The stator core of a 100 W servo motor is also its outer wall. It is 31 mm long, and I want the sheet that it is built from. All positions are from the motor's axis.

The rotor has eight poles and is 28.6 mm across; keep 0.4 to 0.5 mm of air. A needle winds one coil on each of twelve teeth. The rear bell is 56.4 mm square, with R4.2 corner grooves centred on a 47.14 mm square, and the core should be flush with it. The front housing centres the core by its corners in a 66.6 mm bore. Four M3 screws pass at ±16.5, ±25. A 3 mm spring pin at 25, -16 must touch every sheet to earth it. End insulators have 1.5 mm studs at 24 mm radius, on the diagonals. We build 3,000 motors a year.

The core carries alternating flux, so I build it from 0.5 mm electrical steel, M400-50A: 62 sheets make 31 mm, and 186,000 a year pay for a progressive die. The strip brings its own bonding varnish.

The bore is 29.5 mm, which leaves 0.46 mm of air. The teeth are parallel, 4 mm wide, so a coil fits closely along their length. Slot mouths of 2.2 mm let the needle in and leave wide tooth tips facing the rotor. Behind the slots 4.4 mm of iron remains at the flats.

The studs' 1.6 mm holes lie behind the diagonal teeth. Tie holes are 3.3 mm. The earth pin needs one hole, but I punch four, at ±25, ±16, so a sheet may lie either way up. The corners are cut 0.06 mm under the housing's bore in diameter.

The part in CadQuery (millimetres):

```python
"""Stator lamination."""

import math
import cadquery as cq

FRAME, FRAME_CORNER_D = 56.4, 66.6
GROOVE_PITCH, GROOVE_R = 47.14, 4.2
TIE_X, TIE_Y, TIE_HOLE = 16.5, 25, 3.3
TIES = [(x, y) for y in (TIE_Y, -TIE_Y) for x in (-TIE_X, TIE_X)]
SHEET = 0.5
SLOTS, STATOR_BORE = 12, 29.5
TOOTH_W, TOOTH_NECK, TOOTH_ROOT = 4, 16.2, 23
SLOT_MOUTH, TOOTH_TIP = 2.2, 15.6
STUD_R = 24
STUD_HOLE = 1.6
STUD_ANGLES = [45, 135, 225, 315]
EARTH_PIN_D = 3
EARTH_PIN_X = 25
EARTH_PIN_Y = -16


def polar(r, degrees):
    return (r * math.cos(math.radians(degrees)), r * math.sin(math.radians(degrees)))


def frame(length):
    """The section of stack and rear bell: a square, cut to a circle, with a groove at each corner."""
    return (
        cq.Workplane("XY")
        .rect(FRAME, FRAME)
        .extrude(length)
        .intersect(cq.Workplane("XY").circle(FRAME_CORNER_D / 2 - 0.03).extrude(length))
        .polarArray(GROOVE_PITCH / math.sqrt(2), 45, 360, 4)
        .circle(GROOVE_R)
        .extrude(length, combine="cut")
        .edges("|Z")
        .fillet(0.6)
    )


def slot_outline():
    """The slot that lies on +x, between two parallel teeth, with its mouth, which opens into the bore."""
    half, flank = math.radians(180 / SLOTS), TOOTH_W / 2
    side = [(STATOR_BORE / 2 - 1, SLOT_MOUTH / 2), (TOOTH_TIP, SLOT_MOUTH / 2),
            *[(u * math.cos(half) + flank * math.sin(half), u * math.sin(half) - flank * math.cos(half)) for u in (TOOTH_NECK, TOOTH_ROOT)]]
    return [*[(x, -y) for x, y in side], (TOOTH_ROOT / math.cos(half), 0), *side[::-1]]


sheet = frame(SHEET).cut(cq.Workplane("XY").circle(STATOR_BORE / 2).extrude(SHEET))

slot = cq.Workplane("XY").polyline(slot_outline()).close().extrude(SHEET)
for i in range(SLOTS):
    sheet = sheet.cut(slot.rotate((0, 0, 0), (0, 0, 1), i * 360 / SLOTS))

holes = (
    cq.Workplane("XY")
    .pushPoints(TIES)
    .circle(TIE_HOLE / 2)
    .extrude(SHEET)
)
earth_pins = (
    cq.Workplane("XY")
    .rarray(2 * EARTH_PIN_X, -2 * EARTH_PIN_Y, 2, 2)      # four, so that a sheet may lie either way up
    .circle(EARTH_PIN_D / 2)
    .extrude(SHEET)
)
studs = (
    cq.Workplane("XY")
    .pushPoints([polar(STUD_R, a) for a in STUD_ANGLES])
    .circle(STUD_HOLE / 2)
    .extrude(SHEET)
)

result = sheet.cut(holes).cut(earth_pins).cut(studs)
```
